A small filler for the heel of a throwaway laryngoscope blade. The light rod slides into the heel from behind through an open trough, and this piece shuts the trough after it and keeps the glue in place.

Measure back from the rod's axis and up from the heel's sole. The trough is 5.2 mm wide at the sole and widens upward by 0.6° a side. The heel ends 12.6 mm back. The rod is 5 mm across; on its rear, 3.2 mm up, it has a gate scar 3 mm wide that may stand 0.7 mm proud. A detent sleeve 4.2 mm across is pressed through heel and cover afterwards, 5.3 mm back and 7.5 mm up. A springy finger of the heel moves from 10.7 mm up; don't touch it or let glue reach it. The sole stands on a flat floor in use, which this piece shouldn't touch. No load to speak of. 200,000 a year.

Nothing here carries load, so the shape follows the gap, and the work lies in making a thick little block mould well. It is PA6-GF30, parted down its middle.

The block is 5.1 mm wide, 0.1 mm less than the trough's narrowest place. It starts 0.2 mm above the sole, clear of the floor, and ends 10.4 mm up, 0.3 mm under the finger. Its front stands 0.2 mm off the rod. A recess there, 0.6 mm deep and 4 mm tall, leaves 0.8 mm for the gate scar.

The cross hole is 4.3 mm, loose on the 4.2 mm sleeve: the heel does the gripping, and the sleeve just pins the cover. A slot and a round hole, both 2.8 mm wide, core out the rest and leave outer walls of 1.3 mm, so it doesn't sink as it cools. Only the cross hole comes nearer the outside: it leaves 0.45 mm in front and 0.75 mm above, thin but short, and the loose sleeve doesn't load them. All openings run straight across, so the tool needs no slides. Square walls would drag as the block leaves the mould, so its edges and all its openings have 0.6° of draft from the parting plane outward, which is 0.03 mm over each half's 2.55 mm. The sizes above are those at the parting plane. Toward the block's two sides its edges draw in and its openings widen, so no gap gets smaller, but the walls between them lose 0.05 mm: in front of the cross hole 0.40 mm is left there, and above it 0.70 mm.

The part in FreeCAD (millimetres):

```python
"""Heel cover. Shuts the trough behind the guide, and keeps its glue below the finger; the detent sleeve pins it.
x runs back from the rod's axis and z up; z = 0 lies 7.4 mm above the heel's sole."""

import math

import FreeCAD as App
import Part
from FreeCAD import Vector

DRAFT = 0.6  # degrees, on moulded walls
EDGE_R, ROOT_R = 0.4, 0.5  # outside edges and inside corners of mouldings
GLUE_PLAY = 0.2  # on a glued diameter
FLOOR_H = 2.4
PIN_H = 9.8
DETENT_X = 5.3
REAR_X = 12.6
COVER_TOP, COVER_CORE_W, COVER_WALL, COVER_LIFT = 3, 2.8, 1.3, 0.2
GATE_Z, GATE_W, GATE_RELIEF = -4.2, 3, 0.6  # the guide's gate, and the room for its vestige in the cover
BALL_LIFT = 0.1
CARTRIDGE_D = 4.2
ROD_D = 5
SOLE = FLOOR_H - PIN_H
BALL_AT = Vector(DETENT_X, 0, BALL_LIFT)
OUTWARD = Vector(0, -1, 0)  # from the parting plane

front, bottom = ROD_D / 2 + GLUE_PLAY, SOLE + COVER_LIFT
half_width = (ROD_D + GLUE_PLAY / 2) / 2
draw = half_width * math.tan(math.radians(DRAFT))


def corner_centres(x0, z0, x1, z1, r):
    """Centres of the corner arcs of a rectangle, clockwise with x to the right and z up."""
    return [
        Vector(x0 + r, 0, z0 + r),
        Vector(x0 + r, 0, z1 - r),
        Vector(x1 - r, 0, z1 - r),
        Vector(x1 - r, 0, z0 + r),
    ]


def outline(centres, r):
    """Closed wire of arcs about the centres, joined by their tangents."""
    edges = []
    for i, centre in enumerate(centres):
        following = centres[(i + 1) % len(centres)]
        d_in = (centre - centres[i - 1]).normalize()
        d_out = (following - centre).normalize()
        n_in = Vector(-d_in.z, 0, d_in.x)
        n_out = Vector(-d_out.z, 0, d_out.x)
        middle = (d_in - d_out).normalize()
        edges.append(Part.Arc(centre + n_in * r, centre + middle * r, centre + n_out * r).toShape())
        edges.append(Part.LineSegment(centre + n_out * r, following + n_out * r).toShape())
    return Part.Wire(edges)


def drafted(centres, r, growth):
    """Solid from the parting plane outward, whose outline grows by growth on the way."""
    end = outline(centres, r + growth)
    end.translate(OUTWARD * half_width)
    return Part.makeLoft([outline(centres, r), end], True, True)


# One mould half's share, mirrored at the end: from the parting plane outward its edges draw in and its openings widen
cover = drafted(corner_centres(front, bottom, REAR_X, COVER_TOP, EDGE_R), EDGE_R, -draw)

detent_r = (CARTRIDGE_D + GLUE_PLAY / 2) / 2
detent = Part.makeCone(detent_r, detent_r + draw, half_width, BALL_AT, OUTWARD)

core_r = COVER_CORE_W / 2
slot_x = REAR_X - COVER_WALL - core_r
slot = drafted(
    [
        Vector(slot_x, 0, bottom + COVER_WALL + core_r),
        Vector(slot_x, 0, COVER_TOP - COVER_WALL - core_r),
    ],
    core_r,
    draw,
)
core = Part.makeCone(
    core_r,
    core_r + draw,
    half_width,
    Vector(front + GATE_RELIEF + COVER_WALL + core_r, 0, bottom + COVER_WALL + core_r),
    OUTWARD,
)

gate_h = GATE_W + 2 * ROOT_R
gate = drafted(
    corner_centres(front - GATE_RELIEF, GATE_Z - gate_h / 2, front + GATE_RELIEF, GATE_Z + gate_h / 2, ROOT_R),
    ROOT_R,
    draw,
)

half = cover.cut(detent).cut(slot).cut(core).cut(gate)
result = half.fuse(half.mirror(Vector(0, 0, 0), Vector(0, 1, 0))).removeSplitter()
Part.show(result)
```
